A vision mast rides on a robot's shoulder and turns with it. We need the piece between shoulder and mast. Datum: x from the vertical swivel axis, z from the shoulder axis.

At the shoulder is an aluminium saddle, curved to 113 mm outside radius, from z = -123 to 2. Two steel bands, 12 mm wide, wrap round it at z = -117 and -6 and must stay free. The mast is a pair of 30 mm square aluminium tubes at x = 315, one against each side of your piece, from z = -101 to 420. Saddle and tubes stay joined to it for good. A cover plate goes on one side with four M6 screws, 136 x 44 mm apart, centred at x = 204, z = -64.

Mast and sensors weigh 2.8 kg, with their centre of mass near z = 445, and should not sway when the robot stops. It swivels at up to 100 degrees a second. Quantity is 300 a year.

Weight is no problem: 2.8 kg x 9.81 x 0.202 m is 5.5 Nm at the saddle, under 1 MPa in the arm. Sway decides the thickness. A stop of the swivel throws the mast sideways, across the plate, where a closed frame helps little and the arm twists. If the stop takes 0.2 s, the mast slows at 1.745 x 0.315 / 0.2 = 2.75 m/s², and 2.8 kg pushes with 7.7 N, 0.51 m above the arm's middle: 3.9 Nm. Over 181 mm of arm, 92 x 12 mm in section (twist constant 48,600 mm⁴), that gives 3,900 x 181 / (26,000 x 48,600) = 0.00056 rad. The mast's centre of mass moves 0.3 mm, and at most 0.6 mm as it swings, so 12 mm is enough.

Against rocking toward and away from the swivel axis, arm, brace and spine form a closed frame, all cut from one 12 mm plate of 5052-H32.

The arm is 92 mm deep and meets the saddle from z = -110 to -18, between the two bands. Above that the edge steps back 8 mm, which lets the upper band pass. A brace about 26 mm wide climbs to z = 262, so only the top 158 mm of the tubes stand free.

The spine is 36 mm wide and ends flush with the tubes' outside. On the inside it shows 6 mm beyond them, a ledge for the weld. The plate is thick enough to take the cover's M6 threads directly. Three 18 mm holes pierce the arm under the cover, and all edges are broken 0.4 mm.

CAD program (FreeCAD, mm):

```python
"""Mast bracket, drawn lying flat: X is the brief's x, Y is the brief's z, and Z runs through the plate's thickness."""

import FreeCAD as App
import Part
from FreeCAD import Vector

SHOULDER_R = 109
EDGE_BREAK = 0.4
MAST_X = 315
MAST_POST = 30
BRACKET_T = 12
BRACE_TOP = 262
ARM_COVER_AT = (204, -64)
ARM_COVER_SCREWS = [(x, z) for x in (-68, 68) for z in (-22, 22)]
SADDLE_T = 4
BAND_Z = (-117, -6)


def prism(points, height):
    corners = [Vector(x, y, 0) for x, y in points]
    return Part.Face(Part.makePolygon(corners + corners[:1])).extrude(Vector(0, 0, height))


def edges_broken(blank, cutters):
    rims = [e for e in blank.Edges if abs(e.CenterOfMass.z - BRACKET_T / 2) > BRACKET_T / 4]
    return blank.makeChamfer(EDGE_BREAK, rims).cut(cutters)


SADDLE_R = SHOULDER_R + SADDLE_T
ARM_COVER_THREADS = [
    Part.makeCylinder(6 / 2, BRACKET_T + 1, Vector(ARM_COVER_AT[0] + x, ARM_COVER_AT[1] + y, -0.5))
    for x, y in ARM_COVER_SCREWS
]


def mast_bracket_blank():
    """Arm, brace and spine in one plate, between the two posts."""
    inner, outer, low, high = MAST_X - MAST_POST / 2 - 6, MAST_X + MAST_POST / 2, BAND_Z[0] + 7, BAND_Z[1] - 12
    plate = prism([(SADDLE_R, low), (outer, low), (outer, BRACE_TOP), (inner, BRACE_TOP), (SADDLE_R + 8, 40), (SADDLE_R + 8, high), (SADDLE_R, high)], BRACKET_T)
    window = prism([(SADDLE_R + 30, high), (inner, high), (inner, BRACE_TOP - 42), (SADDLE_R + 30, 24)], BRACKET_T)
    corners = [e for e in window.Edges if abs(e.CenterOfMass.z - BRACKET_T / 2) < 0.01]
    window = window.makeFillet(6, corners)
    holes = [
        Part.makeCylinder(9, BRACKET_T, Vector((SADDLE_R + inner) / 2 + dx, (low + high) / 2, 0))
        for dx in (-52, 0, 52)
    ]
    return plate.cut([window] + holes)


result = edges_broken(mast_bracket_blank(), ARM_COVER_THREADS)
Part.show(result)
```
